This link of a welding robot carries the wrist, two motors and their belts, with a 22 mm torch lead running down its middle. Datum: wrist centre, x forward, y up, z across.

Rear: reducer face at x = −389, 100 mm register, eight M5 threads on an 80 mm circle, a 5 mm dowel. A 55 mm cable sleeve comes through there, with the torch lead and the motors' two 6 mm leads in it; its 71 mm collar has four M3 threads on a 64 mm circle. The elbow's rim, against which this link turns, ends at x = −395. Front: the wrist's bearings end at z = ±54 and it sweeps a 90 mm radius; two 65 mm trunnions with 78 mm flanges hold it, each on a 0.5 mm shim seated at z = ±65.5, with eight M3 on 71 mm. Motor plates seat at z = 57, centred on (−196, 42), and at z = −57 on (−264, 42). Belts run at z = ±77.5 under covers. To zero the joint at each end, a 4 mm key is laid in notches of both links: at the bottom of the elbow's rim, and on the wrist's +z side, 30° above forward with the tool bent 90° down.

With the wrist bent far down, the lead bows upward behind it. Weight bends the root with 85 N m; allow three times that for a hard stop. The drive twists it with up to 100 N m. 400 a year.

Belts outside, lead inside and a wrist between two ends ask for two side beams joined at the root and by a bridge. That is a cored shape, so I cast it in sand in A356, which keeps the weight down far out on the arm.

The beams stand 94 mm apart along the lead's channel. Their outer sides are trays for the belts, with 12 mm of wall left, and are faced at z = ±70 for the covers. At the front the fork opens to 113 mm, 2.5 mm clear of each bearing, so its inner faces can stay as cast. The bridge ends 105 mm behind the wrist centre, outside the sweep, and has an opening through which the lead can bow up.

The root is 12 mm thick under its screws. In a hard stop, bending loads the worst of the eight by 4 × 255 / (8 × 0.08) = 1,600 N, little for an M5. Their heads bear on a 90 mm face cut from inside.

The part in FreeCAD (millimetres):

```python
"""Forearm."""

import math
import FreeCAD as App
import Part
from FreeCAD import Vector

PITCH = {3: 0.5, 4: 0.7, 5: 0.8, 6: 1, 8: 1.25, 10: 1.5, 12: 1.75, 20: 2.5}
CLEARANCE = {3: 3.4, 4: 4.5, 5: 5.5, 6: 6.6, 8: 9, 10: 11}
LEAD = 0.5  # lead-in chamfer of bores and spigots
DOWEL_PRESS = 0.02  # comes off the hole that keeps a dowel
WRIST_LEAD = 6
TIE_T = 1.2
NOTCH_W = 4
NOTCH_RUN = 14
STOCK = 3  # on the machined faces of castings; the small fillets where their walls meet are left out


def moved(x=0, y=0, z=0, turn=0):
    """A placement at a point, turned about z."""
    return App.Placement(Vector(x, y, z), App.Rotation(Vector(0, 0, 1), turn))


XY = moved()
XZ = App.Placement(Vector(0, 0, 0), App.Rotation(Vector(1, 0, 0), 90))  # looks along -y


def facing(way, level, at=(0, 0)):
    """The plane that looks along an axis; its x and y are the two other axes, in the order x y z x."""
    k, sign = "XYZ".index(way[1]), 1 if way[0] == "+" else -1
    axes = [Vector(1, 0, 0), Vector(0, 1, 0), Vector(0, 0, 1)] * 2
    x_dir, z_dir = axes[k + 1], axes[k] * sign
    origin = axes[k] * level + axes[k + 1] * at[0] + axes[k + 2] * at[1]
    return App.Placement(origin, App.Rotation(x_dir, z_dir.cross(x_dir), z_dir, "ZXY"))


def flipped(points):
    """The same places, on a plane that looks the other way."""
    return [(x, -y) for x, y in points]


def polar(r, angle):
    return r * math.cos(math.radians(angle)), r * math.sin(math.radians(angle))


def ring(pcd, count, start=0):
    return [polar(pcd / 2, start + 360 * k / count) for k in range(count)]


def outline(circles, grow=0):
    """A closed line drawn anticlockwise round circles (x, y, r); a negative r is a hollow, 0 a sharp corner."""
    rings = [(Vector(x, y, 0), r + grow if r else 0) for x, y, r in circles]
    pairs, normals, edges = list(zip(rings, rings[1:] + rings[:1])), [], []
    for (a, ra), (b, rb) in pairs:
        along, lean = (b - a).normalize(), (ra - rb) / (b - a).Length
        normals.append(along * lean + Vector(along.y, -along.x, 0) * math.sqrt(1 - lean**2))
    for k, ((a, ra), (b, rb)) in enumerate(pairs):
        before, after = normals[k - 1], normals[k]
        if ra:
            start, end = a + before * ra, a + after * ra
            chord = end - start
            middle = a + Vector(chord.y, -chord.x, 0).normalize() * ra
            edges.append(Part.Arc(start, middle, end).toShape())
        edges.append(Part.LineSegment(a + after * ra, b + after * rb).toShape())
    return Part.Wire(edges)


def corners(*points):
    """The circles that round the corners (x, y, r) of a polygon."""
    circles = []
    for k, (x, y, r) in enumerate(points):
        here = Vector(x, y, 0)
        last, following = points[k - 1], points[(k + 1) % len(points)]
        come = (here - Vector(last[0], last[1], 0)).normalize()
        go = (Vector(following[0], following[1], 0) - here).normalize()
        turn = math.atan2(come.cross(go).z, come.dot(go))
        centre = here + (go - come).normalize() * (r / math.cos(turn / 2))
        circles.append((centre.x, centre.y, math.copysign(r, turn)))
    return circles


def rect(x0, x1, y0, y1, r=0):
    return [(x0 + r, y0 + r, r), (x1 - r, y0 + r, r), (x1 - r, y1 - r, r), (x0 + r, y1 - r, r)]


def square(size, r=0):
    return rect(-size / 2, size / 2, -size / 2, size / 2, r)


def along_rim(circles, inset, points):
    """The places nearest to these, on the line that runs inset inside an outline."""
    rim = outline(circles, -inset)
    nearest = [rim.distToShape(Part.Vertex(x, y, 0))[1][0][0] for x, y in points]
    return [(round(p.x, 1), round(p.y, 1)) for p in nearest]


def prism(circles, z0, z1, on=XY, grow=0):
    face = Part.Face(outline(circles, grow))
    face.translate(Vector(0, 0, z0))
    return face.extrude(Vector(0, 0, z1 - z0)).transformed(on.toMatrix())


def pillow(circles, levels, ruled=False):
    """A loft through one outline, grown or shrunk at each level (z, grow)."""
    return Part.makeLoft([outline(circles, grow).translated(Vector(0, 0, z)) for z, grow in levels], True, ruled)


def disc(d, z0, z1, on=XY):
    return Part.makeCylinder(d / 2, z1 - z0, Vector(0, 0, z0)).transformed(on.toMatrix())


def turned(profile, on=XY):
    """A profile of (diameter, z), revolved about the plane's normal."""
    points = [Vector(d / 2, 0, z) for d, z in profile]
    section = Part.Face(Part.makePolygon(points + points[:1]))
    return section.revolve(Vector(0, 0, 0), Vector(0, 0, 1), 360).transformed(on.toMatrix())


def drilled(on, at, d, depth, through=False, pitch=0):
    """The solids that holes take out. A blind thread or reamed hole is drilled deeper than it is finished."""
    profile = [(0, 0.5), (d, 0.5), (d, -depth - 0.5 * through)]
    if not through:
        pilot = round(d - (pitch or 0.2) + 0.001, 1)
        profile += [(pilot, -depth), (pilot, -depth - (3 * pitch or 1.5))]
    profile.append((0, profile[-1][1]))
    return [turned(profile, on * moved(x, y)) for x, y in at]


def tapped(on, at, m, depth, through=False):
    return drilled(on, at, m, depth, through, PITCH[m])


def clear(on, at, m, depth):
    return drilled(on, at, CLEARANCE[m], depth, True)


def dowelled(on, at, d, depth):
    return drilled(on, at, d - DOWEL_PRESS, depth)


def bored(on, steps):
    """The solid that a stepped bore takes out, each step with its lead-in; steps: (diameter, depth) from the mouth inward."""
    profile, top = [(0, STOCK + 1), (steps[0][0] + 2 * LEAD, STOCK + 1)], 0
    for d, depth in steps:
        profile += [(d + 2 * LEAD, -top), (d, -top - LEAD), (d, -depth)]
        top = depth
    return turned([*profile, (0, -top)], on)


def notched(on, angle, r, depth):
    """The solid that a notch takes out of a rim, from that radius outward."""
    line = [polar(r + NOTCH_W / 2 + out, angle) for out in (NOTCH_RUN, 0)]
    return prism([(x, y, NOTCH_W / 2) for x, y in line], -depth, 1, on)


FOREARM_LENGTH = 615
J4_OUT = 100
J4_OUT_Z = 22
J4_OUT_PCD = 80
J4_DOWEL, J4_DOWEL_AT = 5, polar(J4_OUT_PCD / 2, 90)
BELT_PITCH = 5
J5_BELT = (100, 24, 16)  # teeth of the belt, the driven pulley and the motor's
J6_BELT = (127, 24, 16)


def pitch_radius(teeth):
    return teeth * BELT_PITCH / (2 * math.pi)


def belt_span(teeth, driven, motor):
    """The distance between the pulleys' axes."""
    r1, r2, span = pitch_radius(driven), pitch_radius(motor), teeth * BELT_PITCH / 3
    for _ in range(20):
        lean = math.asin((r1 - r2) / span)
        span = (teeth * BELT_PITCH - r1 * (math.pi + 2 * lean) - r2 * (math.pi - 2 * lean)) / (2 * math.cos(lean))
    return span


SIDE = facing("+X", 0)  # y and z
BARREL_D = 152
BARREL_FRONT = 220
J4_SEAT_X = 204
BEAM_END_R, BEAM_FACE, FORK_HALF, CHANNEL_HALF, BRIDGE_END = 48, 70, 56.5, 47, -105  # the fork is left as cast, 2.5 clear of the wrist's bearings
BEAM = [(0, 0, BEAM_END_R), *corners((0, 48, 0), (-250, 88, 330), (-383, 70, 42), (-383, -48, 30), (-330, -44, 40), (-250, 2, 140), (0, -48, 0))[1:-1]]
BEAM_CUT = rect(-385, 60, -90, 110)  # the covers' seats end at the root's ring
ROOT_FACE = BARREL_FRONT + 2 - FOREARM_LENGTH
ROOT_OUTPUT, ROOT_BACK = J4_SEAT_X + J4_OUT_Z - FOREARM_LENGTH, -377
ROOT_ROWS = [(ROOT_FACE - STOCK, -75, 75, 75, 74), (-368, -73, 73, 69, 63), (-315, -50, 70, 63, 42), (-235, 4, 66, 58, 24)]  # x; low, high, half width; radius
CHANNEL = corners((-372, -120, 0), (-90, -120, 0), (-90, 55, 0), (-250, 81, 320), (-372, 64, 20))
J4_SLEEVE_D = 55
J4_COLLAR = 71
J4_COLLAR_SEAT = 5.5
TRAY_FLOOR, PLATE_SEAT, TRUNNION_SEAT = 59, 57, 66
PIVOT_SHIM = 0.5  # under each trunnion's flange, picked to centre the wrist and to preload its bearings by 0.03
TRUNNION_BODY, TRUNNION_FLANGE, TRUNNION_PCD = 65, 78, 71
FOREARM_SCREWS = along_rim(BEAM, 4.5, [(44, 0), (-35, -34), (-124, -20), (-232, -2), (-323, -30), (-380, 15), (-300, 78), (-195, 76), (-105, 62), (-24, 48)])
WRIST_PLATE, WRIST_PLATE_SLOTS = rect(-38, 38, -35, 26, 6), [(x, y) for x in (-31, 31) for y in (-19, 19)]  # a key reaches them past the belt
WRIST_WINDOW = rect(-23, 23, -32, 22, 5)
NEAR, FAR = moved(), App.Placement(Vector(0, 0, 0), App.Rotation(Vector(0, 1, 0), 180))  # the J5 side and the J6 side; z points outward on each
J5_BELT_ANGLE, J6_BELT_ANGLE = 168, 9
J5_MOTOR_FACE = NEAR * moved(*polar(belt_span(*J5_BELT), J5_BELT_ANGLE), PLATE_SEAT, J5_BELT_ANGLE - 180)
J6_MOTOR_FACE = FAR * moved(*polar(belt_span(*J6_BELT), J6_BELT_ANGLE), PLATE_SEAT, J6_BELT_ANGLE)
MOTOR_FACES = [J5_MOTOR_FACE, J6_MOTOR_FACE]
BEAM_FACES = [side * moved(z=BEAM_FACE) for side in (NEAR, FAR)]
FAR_SCREWS = [(-x, y) for x, y in FOREARM_SCREWS]
ROOT_MOUTH = facing("-X", ROOT_FACE)
ROOT_BORE = bored(ROOT_MOUTH, [(J4_OUT, ROOT_OUTPUT - ROOT_FACE), (J4_COLLAR + 0.5, ROOT_BACK - J4_COLLAR_SEAT - ROOT_FACE), (J4_SLEEVE_D, ROOT_BACK - ROOT_FACE + STOCK + 1)])
COLLAR_HOLES = clear(facing("-X", ROOT_BACK - J4_COLLAR_SEAT), ring(64, 4), 3, J4_COLLAR_SEAT)
ROOT_HOLES = clear(facing("-X", ROOT_OUTPUT), ring(J4_OUT_PCD, 8, 22.5), 5, ROOT_BACK - ROOT_OUTPUT)
ROOT_SEAT, ROOT_SEAT_D = facing("-X", ROOT_BACK), 90  # the heads of both rings of screws bear on a face that is cut through the bore
ROOT_DOWEL = dowelled(facing("-X", ROOT_OUTPUT), flipped([J4_DOWEL_AT]), J4_DOWEL, 6)
TRUNNION_BORES = [bored(on, [(TRUNNION_FLANGE + 0.5, BEAM_FACE - TRUNNION_SEAT + PIVOT_SHIM), (TRUNNION_BODY, BEAM_FACE - FORK_HALF + STOCK + 1)]) for on in BEAM_FACES]
FOREARM_NOTCHES = [notched(ROOT_MOUTH, 180, BARREL_D / 2 - 3.5, 8), notched(BEAM_FACES[0], 30, BEAM_END_R - 2.5, BEAM_FACE - FORK_HALF + 1)]
LEAD_SEATS = [facing(way, z, (-328, 0)) * moved(turn=90) for way, z in (("-Z", CHANNEL_HALF), ("+Z", -CHANNEL_HALF))]  # a cable tie to each wall of the channel
FORK = corners((BRIDGE_END, -FORK_HALF, 12), (80, -FORK_HALF, 0), (80, FORK_HALF, 0), (BRIDGE_END, FORK_HALF, 12))  # x, z
LEAD_OPENING = corners((-165, -28, 26), (BRIDGE_END + 5, -40, 0), (BRIDGE_END + 5, 40, 0), (-165, 28, 26))  # in the bridge: the torch lead bows up through it when J5 is far down

THREADS = []
for on in BEAM_FACES:
    THREADS += tapped(on * moved(z=TRUNNION_SEAT - PIVOT_SHIM - BEAM_FACE), ring(TRUNNION_PCD, 8, 22.5), 3, TRUNNION_SEAT - PIVOT_SHIM - FORK_HALF, True)
for on, at in zip(BEAM_FACES, (FOREARM_SCREWS, FAR_SCREWS)):
    THREADS += tapped(on, at, 4, 8)
for on in MOTOR_FACES:
    THREADS += tapped(on, WRIST_PLATE_SLOTS, 4, PLATE_SEAT - CHANNEL_HALF, True)
LEAD_TIE_HOLES = []
for on in LEAD_SEATS:
    LEAD_TIE_HOLES += clear(on, ring(WRIST_LEAD + TIE_T, 2), 4, TRAY_FLOOR - CHANNEL_HALF)


def forearm_body():
    beam = pillow(BEAM, [(-BEAM_FACE - STOCK, 0), (0, 2), (BEAM_FACE + STOCK, 0)], ruled=True)
    rows = [outline(rect(low, high, -half, half, r)).transformed((SIDE * moved(z=x)).toMatrix()) for x, low, high, half, r in ROOT_ROWS]
    body = beam.fuse(Part.makeLoft(rows, True, False, False, 8)).removeSplitter()
    for side in (1, -1):  # a tray under each cover
        levels = [(side * TRAY_FLOOR, -10.5), (side * (BEAM_FACE + 10), -9.5)]
        body = body.cut(pillow(BEAM, levels).common(pillow(rect(-420, BRIDGE_END - 2, -120, 140, 12), levels)))
    return body


def forearm_casting():
    plan = prism(corners((-372, -CHANNEL_HALF, 40), (0, -CHANNEL_HALF, 0), (0, CHANNEL_HALF, 0), (-372, CHANNEL_HALF, 40)), -150, 150, XZ)
    casting = forearm_body().cut(plan.common(prism(CHANNEL, -60, 60)))
    casting = casting.cut(disc(2 * CHANNEL_HALF - 2, ROOT_BACK + STOCK, -320, SIDE))
    casting = casting.cut(prism(FORK, -150, 150, XZ))
    casting = casting.cut(prism(LEAD_OPENING, -150, 0, XZ))
    casting = casting.cut(disc(J4_SLEEVE_D - 2 * STOCK, ROOT_FACE - 10, -370, SIDE))
    casting = casting.cut(disc(TRUNNION_BODY - 2 * STOCK, -90, 90))
    return casting.cut([prism(WRIST_WINDOW, -16, 5, on) for on in MOTOR_FACES])


forearm = forearm_casting()
forearm = forearm.cut([prism(BEAM_CUT, BEAM_FACE, BEAM_FACE + 10), prism(BEAM_CUT, -BEAM_FACE - 10, -BEAM_FACE)])
forearm = forearm.cut(prism(square(300), 0, 20, ROOT_MOUTH))
forearm = forearm.cut([prism(WRIST_PLATE, 0, 20, on, 1.5) for on in MOTOR_FACES])
forearm = forearm.cut([ROOT_BORE, *TRUNNION_BORES])
forearm = forearm.cut(disc(ROOT_SEAT_D, -STOCK - 1, 0, ROOT_SEAT))
forearm = forearm.cut([*ROOT_HOLES, *ROOT_DOWEL, *COLLAR_HOLES, *THREADS, *LEAD_TIE_HOLES])
forearm = forearm.cut(FOREARM_NOTCHES)

result = forearm.removeSplitter()
Part.show(result)
```
